- This plate bridges the two sides of a robot's neck and carries the whole head.
- Datum: centre of its underside; x across, y fore and aft.
- Side plates: 6 mm thick, inner faces at x = ±34. Each has shoulders that bear on the underside and a tongue 24 mm wide and 5.8 mm high. M3 clearance holes in the tongue are at y = ±7, 3 mm above the underside.
- Chin plate: 3 mm thick, lies on top, with M3 screws from above at (±20, ±15).
- Four self-adhesive rubber pads, 8 mm across, go underneath at x = -19.5 and 18.25, y = ±22. They stop the nod.
- Loads: head of 6 N; 1 N m when the servo drives it against the stops.
- Make 10 a year.

The side plates meet this one edge-on, so the joint decides the design. Each side has a notch 6 mm deep and 24.2 mm wide, which takes the tongue with 0.2 mm of play. Two M3 holes are tapped into the notch's floor, 7 mm deep. They need a plate of about 6 mm: the thread leaves 1.5 mm of ABS above and below it.

The outline, 80 x 54 mm, is milled from sheet, as ABS melts under a laser and gives off hydrogen cyanide. The notches are milled from the plate's edge, in the same setting as their tapped holes, so that their inner corners come out square for the tongues. Its width brings the notched ends flush with the side plates' outer faces. Its depth puts 1 mm of plate beyond each rubber pad.

The four chin screws are tapped into the plate as well, because nuts underneath would be out of reach once the neck is built. At 1 N m, over 30 mm, each of two screws takes 17 N.

The part in build123d (millimetres):

```python
"""Top plate."""

from build123d import *

SIDES = (-1, 1)  # the viewer's left and right
X = Vector(1, 0, 0)
M3 = 3
M3_CORE = 2.5
NECK_T = 6
STOP_REACH = 27
TONGUE_W = 24
TONGUE_PLAY = 0.2
TONGUE_SCREW_Y = 7
EDGE_THREAD, EDGE_DRILL = 7, 8.5
SIDE_X = 34
CHIN_SCREWS = [(x, y) for x in (-20, 20) for y in (-15, 15)]


def notched_plate(left, right, depth):
    """An H-shaped plate: a notch at each side takes a tongue, which two screws hold. left, right: the notches' floors."""
    with BuildPart() as plate:
        with BuildSketch():
            with Locations(((left + right) / 2, 0)):
                RectangleRounded(right - left + 2 * NECK_T, depth, 1)
            with Locations((left - NECK_T, 0), (right + NECK_T, 0)):
                Rectangle(2 * NECK_T, TONGUE_W + TONGUE_PLAY, mode=Mode.SUBTRACT)
        extrude(amount=NECK_T)
        with Locations(*[Plane((x, j * TONGUE_SCREW_Y, NECK_T / 2), z_dir=X * s) for x, s in zip((left, right), SIDES) for j in SIDES]):
            Hole(M3 / 2, EDGE_THREAD)
            Hole(M3_CORE / 2, EDGE_DRILL)
    return plate.part


with BuildPart() as plate:
    add(notched_plate(-SIDE_X, SIDE_X, 2 * STOP_REACH))
    with Locations(*CHIN_SCREWS):
        Hole(M3 / 2)

result = plate.part
```
